- Carries a frameless motor's magnet ring and drives a strain wave gear, a holding brake and an encoder.
- Datum: the magnet ring's rear face; forward is toward the gear, mm.
- Magnet ring: bore 40, 0 to 14, glued.
- Two bearings 12 x 21 x 5: 19.5 to 24.5 and -12 to -7.
- Spacer, bore 12.1: 24.5 to 26.5. Wave generator, bore 9 with a 3 mm key: 26.5 to 38.7, held by an M3 screw and a washer.
- Brake hub, bore 6 with a 2 mm key: -25 to -17.
- Encoder hub, bore 5 with a set screw: -55 to -47, against a shoulder.
- 0.75 N m rated, 1.25 peak, up to 4,860 rpm; gear thrust 50 N; brake 0.5 N m.
- Ten a year.

Everything on this shaft must run true to the two bearings, so it is one piece, turned from 303 stainless, with the keyways milled afterwards. Passivating leaves the fits as they were turned.

The diameters fall from the middle to both ends, so each part slides on from its own side. A 44 mm collar stops the magnet ring, and 14.5 mm shoulders stop the bearings' inner rings without touching the outer ones. The bearing seats are 12.01 for a light press.

The front bearing seat ends 0.3 mm short of the spacer's face, and the nose 0.3 short of the generator's. The M3 screw therefore clamps the generator, spacer and inner ring, and not the shaft's own steps.

The most stressed section is the 6 mm tail at the brake, with 4.8 left beside its keyway: 16 x 500 / (π x 4.8³) = 23 MPa. The 9 mm nose, with 7.2 left and the M3 hole inside, sees about 18 at peak torque.

CAD program (CadQuery, mm):

```python
"""Rotor shaft. Z runs forward from the shaft's rear end; the magnet ring's rear face, the brief's datum, is at Z = 55.
The AT_ stations count from another zero, on which that face is at 66."""

import cadquery as cq

PITCH_OF = {2: 0.4, 3: 0.5, 4: 0.7, 5: 0.8, 6: 1.0, 8: 1.25}  # metric coarse


def steps(start, *stages, edge):
    """(radius, z) along a stepped shaft, from (diameter, end) stages; every outside corner is chamfered."""
    out = []
    for k, (d, end) in enumerate(stages):
        rises = [d - stages[n][0] if 0 <= n < len(stages) else 9 for n in (k - 1, k + 1)]
        low, high = (min(edge, rise / 4) for rise in rises)
        out += [(d / 2 - low, start), (d / 2, start + low)] if low > 0 else [(d / 2, start)]
        out += [(d / 2, end - high), (d / 2 - high, end)] if high > 0 else [(d / 2, end)]
        start = end
    return out


B6801 = (12, 21, 5, 14.9)
AT_CUP = 126
CUP_DEPTH = 21.3
SPLINE_W = 7.5
GENERATOR_HUB = 4.7
AT_SPLINE = AT_CUP - CUP_DEPTH
AT_GENERATOR = AT_SPLINE - SPLINE_W - GENERATOR_HUB
AT_FRONT_BEARING = 85.5
AT_WALL = 84
AT_STACK = 68
AT_REAR_BEARING = 54
AT_BRAKE = 49
STACK_L = 10
ROTOR_BORE = 40
ENCODER_PLATE_T = 4
BRAKE_L = 25
AT_ENCODER = AT_BRAKE - BRAKE_L - ENCODER_PLATE_T
ENCODER_DISC_SEAT = 1
AT_ROTOR_END, AT_ROTOR_NOSE, AT_COLLAR, ROTOR_JOURNAL, ROTOR_TAIL = AT_ENCODER - 9, AT_SPLINE - 0.3, AT_WALL - 2, B6801[0] + 0.01, 4.98
ROTOR_OUT = steps(0, *[(d, end - AT_ROTOR_END) for d, end in (
    (ROTOR_TAIL, AT_ENCODER - ENCODER_DISC_SEAT), (5.98, AT_BRAKE + 1), (ROTOR_JOURNAL, AT_REAR_BEARING + B6801[2]), (14.5, AT_STACK - 2), (ROTOR_BORE - 0.04, AT_STACK + STACK_L + 2),
    (44, AT_COLLAR), (14.5, AT_FRONT_BEARING), (ROTOR_JOURNAL, AT_GENERATOR - 0.3), (8.98, AT_ROTOR_NOSE))], edge=0.3)
KEYS = [(3, 10, 9, 1.8, AT_GENERATOR + 6), (2, 6, 6, 1.2, AT_BRAKE - 4)]  # DIN 6885: width, length, shaft, depth in the shaft, station
ROTOR_THREAD = 7


def turned(outside):
    """Revolves a section, given by its outer line, about Z."""
    section = [(0, outside[0][1]), *outside, (0, outside[-1][1])]
    return cq.Workplane("XZ").polyline(section).close().revolve(360, (0, 0, 0), (0, 1, 0))


def drill_depth(size, depth):
    return depth + 2.5 * PITCH_OF[size]


def tapped(body, z, size, depth):
    """A blind thread on the axis, and the tap drill's run-out under it."""
    top = cq.Workplane("XY", origin=(0, 0, z))
    thread = top.circle(size / 2).extrude(-depth)
    drill = top.circle((size - PITCH_OF[size]) / 2).extrude(-drill_depth(size, depth), combine=False)
    return body.cut(thread).cut(drill)


def key_seat(width, length, shaft, depth, station):
    return cq.Plane(origin=(0, shaft / 2 - depth, station - AT_ROTOR_END), xDir=(0, 0, 1), normal=(0, 1, 0))


shaft = turned(ROTOR_OUT)
for key in KEYS:
    shaft = shaft.cut(cq.Workplane(key_seat(*key)).slot2D(key[1], key[0]).extrude(key[0]))
shaft = tapped(shaft, AT_ROTOR_NOSE - AT_ROTOR_END, 3, ROTOR_THREAD)

result = shaft
```
